At one end of a cleaning robot's brush unit, this arm holds the roller's bearing and the motor that drives it by a toothed belt.

Datum: the beam's front face, its underside, and its end, with which the arm's outer face is flush. The roller turns in a 6001 bearing (12 × 28 × 8) at 131 mm out and 33 up. The motor, 40 mm across, sits on the inner side at 21.5 out and 33 up, with a 22 mm pilot and four M4 threads on a 31 mm circle. Its 12 mm shaft passes outward to the belt, and the gearhead must not take the belt's pull of 420 N. A tension roller needs an M6 thread at 75 out, 24.3 up; the belt case needs M4 at 51 and 99 out, 33 up. Hoods screw on from above with M4 at 38 and 102, and a spare M4 thread lies at 81. The beam has 5.5 mm holes at heights 15 and 45, 7.9 mm from its end.

The roller's end turns 17.1 mm inside the outer face. A retaining plate covers the outer face; four M4 screws hold it, on the corners of a 29 mm square round the roller's axis. A sideways knock brings 100 N. Outdoor, wet; 240 a year.

Belt life depends on two parallel bores at the right distance, 109.5 mm, so both bearing seats and the motor's pilot bore are milled from the same side in one set-up. That decides for a solid 6061-T6 block over a folded or welded arm.

I use 15.88 mm plate, which leaves 1.2 mm to the turning roller. The roller's seat is 8 mm deep with a 22 mm hole behind it, so the bearing has a shoulder on one side and the retaining plate on the other. For the motor shaft I add a 6901 bearing in a 6 mm deep seat, outside the 22 mm pilot bore. That alone doesn't spare the gearhead: the belt's middle runs 18 mm outside the bearing's, and the shaft levers over it. With the gearhead's own bearing about 20 mm further in, that one would still get 420 × 18 / 20 = 380 N, the other way. So the shaft also runs in a second 6901 beyond the pulley, 20 mm outside the belt's middle. The two share the pull: 420 × 20 / 38 = 221 N on the inner one and 420 × 18 / 38 = 199 N on the outer. At the gearhead's bearing, the shaft's bend (0.004 mm) and the posts' give (0.003 mm) then shift the shaft by under 0.01 mm, less than a planetary gearhead's usual play.

The second bearing sits in a 6.35 mm plate on three stainless posts, 8 mm across and 30 long. This arm has M4 threads for them at 6 out and 7 up, 46 out and 19 up, and 46 out and 44 up, where the posts clear the pulley's flanges by 1.9 mm and the belt by 2.3. The threads are blind, so they let no water through to the belt. M4 × 45 screws reach 6.7 mm into them, and are tightened with the belt slack, so that the plate settles on the shaft. I ask the motor's designer for a shaft 7 mm longer, the end plate's for three 4.5 mm holes, and the belt drive's for the posts and the plate, cut clear of the belt case's screw pillar at 51 out.

The arm is 158 by 60 mm, as high as the beam, with 12 mm corner radii at its tip. A 100 N sideways knock pries at the root: 13,100 / 7.94 / 2 = 825 N on each M5 screw, carried by 8 mm of thread, which is what an M5 × 12 reaches through the beam's 4 mm front wall. The smaller holes are drilled in a jig.

CAD program (OpenSCAD, mm):

```openscad
/* Drive arm. X runs out from the beam, Z up, and the outer face looks toward -Y (side -1).
The beam's front face lies at x = 356, its underside at z = 53 and its end at y = -694.1. */

$fn = 96;
eps = 0.01;

GAUGE_14 = 1.9;
PLATE_16 = 15.88;
PRESS = 0.02;
PITCH = [[4, 0.7], [5, 0.8]];
CLEAR_4 = 4.5;
BEAM_X = 326;
BEAM_W = 30;
BEAM_Z = 83;
BEAM_H = 60;
UNIT_Y = 696;
BEAM_FACE = BEAM_X + BEAM_W;
BEAM_TOP = BEAM_Z + BEAM_H / 2;
BEAM_FOOT = BEAM_Z - BEAM_H / 2;
BEAM_Y = UNIT_Y - GAUGE_14;
SLOTS = [68, 98];
END_ARM_Y = BEAM_Y - PLATE_16;
END_ARM_TIP = 514;
END_ARM_R = 12;
END_ARM_MID = BEAM_Y - PLATE_16 / 2;
BRUSH_X = 487;
BRUSH_Z = 86;
BRUSH_SEAT_D = 28 - PRESS;
BRUSH_SEAT_L = 8;
BRUSH_LAND_D = 22;
RETAINER_SCREWS = [for (i = [-1, 1], j = [-1, 1]) [BRUSH_X + i * 14.5, BRUSH_Z + j * 14.5]];
SPARE_THREAD_X = 437;
BRUSH_MOTOR_X = 377.5;
MOTOR_PILOT = 22;
MOTOR_BOLT_R = 15.5;
MOTOR_SCREWS = [for (d = [[1, 0], [0, 1], [-1, 0], [0, -1]]) [BRUSH_MOTOR_X, BRUSH_Z] + MOTOR_BOLT_R * d];
MOTOR_SEAT_D = 24 - PRESS;  // a 6901 bearing holds the motor's shaft on the belt's side
MOTOR_SEAT_L = 6;
TENSIONER = [431, 77.3];
CASE_SCREWS = [for (x = [407, 455]) [x, BRUSH_Z]];
POST_SCREWS = [[362, 60], [402, 72], [402, 97]];  // for the posts of the plate that holds a second 6901 beyond the pulley
SCALLOPS = [394, 458];

// Places tools at points (x, z) of the outer face, with their Z pointing out of it.
module on_outer_face(points) {
    for (p = points)
        translate([p[0], -BEAM_Y, p[1]])
            rotate([90, 0, 0])
                children();
}

// A hole through the plate.
module drill(d) {
    translate([0, 0, -PLATE_16 - eps])
        cylinder(d = d, h = PLATE_16 + 2 * eps);
}

// Blind threads, drilled three pitches deeper.
module tap(d, depth) {
    pitch = lookup(d, PITCH);
    core = (d - pitch) / 2;
    floor_z = depth + 3 * pitch;
    rotate_extrude()
        polygon([
            [0, eps], [d / 2, eps], [d / 2, -depth], [core, -depth],
            [core, -floor_z], [0, -floor_z - 0.6 * core]
        ]);
}

// A bearing seat with a chamfered mouth, and a smaller bore through the land behind it.
module seat(d, depth, land_d) {
    r = d / 2;
    land = land_d / 2;
    rotate_extrude()
        polygon([
            [0, eps], [r + 0.4, eps], [r + 0.4, 0], [r, -0.4], [r, -depth],
            [land, -depth], [land, -PLATE_16 - eps], [0, -PLATE_16 - eps]
        ]);
}

module arm_outline() {
    hull() {
        translate([BEAM_FACE, BEAM_FOOT])
            square([END_ARM_TIP - END_ARM_R - BEAM_FACE, BEAM_H]);
        for (z = [BEAM_FOOT + END_ARM_R, BEAM_TOP - END_ARM_R])
            translate([END_ARM_TIP - END_ARM_R, z])
                circle(r = END_ARM_R);
    }
}

// The seat of a 6001 bearing and the threads of the end arm.
module arm_holes() {
    on_outer_face([[BRUSH_X, BRUSH_Z]]) seat(BRUSH_SEAT_D, BRUSH_SEAT_L, BRUSH_LAND_D);
    on_outer_face(RETAINER_SCREWS) drill(4);
    for (z = SLOTS)
        translate([BEAM_FACE, -END_ARM_MID, z])
            rotate([0, -90, 0])
                tap(5, 9.5);
    for (x = concat(SCALLOPS, [SPARE_THREAD_X]))
        translate([x, -END_ARM_MID, BEAM_TOP])
            tap(4, 10.5);
}

difference() {
    translate([0, -END_ARM_Y, 0])
        rotate([90, 0, 0])
            linear_extrude(PLATE_16)
                arm_outline();
    arm_holes();
    on_outer_face([[BRUSH_MOTOR_X, BRUSH_Z]]) seat(MOTOR_SEAT_D, MOTOR_SEAT_L, MOTOR_PILOT);
    on_outer_face(MOTOR_SCREWS) drill(CLEAR_4);
    on_outer_face(CASE_SCREWS) drill(4);
    on_outer_face([TENSIONER]) drill(6);
    on_outer_face(POST_SCREWS) tap(4, 8);
}
```
